A hollow piston that reduces the stroke of a hydraulic pump slides on this fixed part, which also brings it oil at up to 280 bar and stops it at full stroke. The pump's cover offers an M16 x 1.5 hole, 24 mm deep, with a 4 mm oilway entering from the side at 21 mm depth. Measured from the cover's face, the piston (bore 28 mm and 47 mm deep, outside 34 mm, with 0.5 mm chamfers inside and out at its open end) has its open end at 6 mm when stopped, pressed there with about 4.5 kN, and moves 22.9 mm away from the cover; 1,000 a year are needed, working in mineral oil.

One turned piece serves as guide, oil feed and stop. It starts as 30 mm hexagon bar, and the bar's own flats remain as a 6 mm collar. A spanner turns the collar, and the piston's skirt lands on it. They meet on about 112 mm², so 4.5 kN presses with about 40 MPa.

The guiding length is 27.97 mm in diameter and 44 mm long. With the piston fully out, about 21 mm still overlaps, and the 0.03 mm gap keeps the leak small without a ring.

The threaded spigot is 19 mm long, so it ends just where the side oilway begins. Oil then rises through an 8 mm bore. The pressure acts on a larger area at the top than at the spigot, so it presses the guide into the cover instead of pulling on the thread.

16MnCr5 is carburised and ground where the piston slides, while the thread stays soft and tough.

The model, in OpenSCAD:

```openscad
// Control guide.

$fn = 96;

eps = 0.01;

PLAY = 0.03;
EDGE = 0.5;
M16F = 16;  // M16 x 1.5
NECK = 13.8;
RELIEF = 3;
JOINT = -180;
SWASH = 17.5;
PIVOT = -84;
SOLE = 12;
ARM_R = 76;
CROWN = 8;
SPIGOT_L = 19;
FEED_D = 8;
THROW = ARM_R * sin(SWASH);
CONTROL_FACE = PIVOT - SOLE - THROW;

// the control actuator
BORE = 28;
HEXAGON = 30;  // across flats
COLLAR = 6;
LENGTH = CONTROL_FACE - JOINT - COLLAR;

guide_top = COLLAR + LENGTH - CROWN - 3;


// A rod from z0 up to z1, with a chamfer around its top.
module rod(d, z0, z1, edge) {
    rotate_extrude()
        polygon([[0, z0], [d / 2, z0], [d / 2, z1 - edge], [d / 2 - edge, z1], [0, z1]]);
}

module bore(d, z0, z1) {
    translate([0, 0, z0 - eps])
        cylinder(d = d, h = z1 - z0 + 2 * eps);
}

// A male thread under z = 0, with its relief and its chamfer.
module stud(d, root, relief, length) {
    rotate_extrude()
        polygon([
            [0, eps],
            [root / 2, eps],
            [root / 2, -relief],
            [d / 2, -relief],
            [d / 2, (d - root) / 2 - length],
            [root / 2, -length],
            [0, -length]
        ]);
}


difference() {
    union() {
        linear_extrude(COLLAR)
            circle(r = HEXAGON / 2 / cos(30), $fn = 6);
        rod(BORE - PLAY, COLLAR - eps, guide_top, EDGE);
        stud(M16F, NECK, RELIEF, SPIGOT_L);
    }
    bore(FEED_D, -SPIGOT_L, guide_top);
}
```
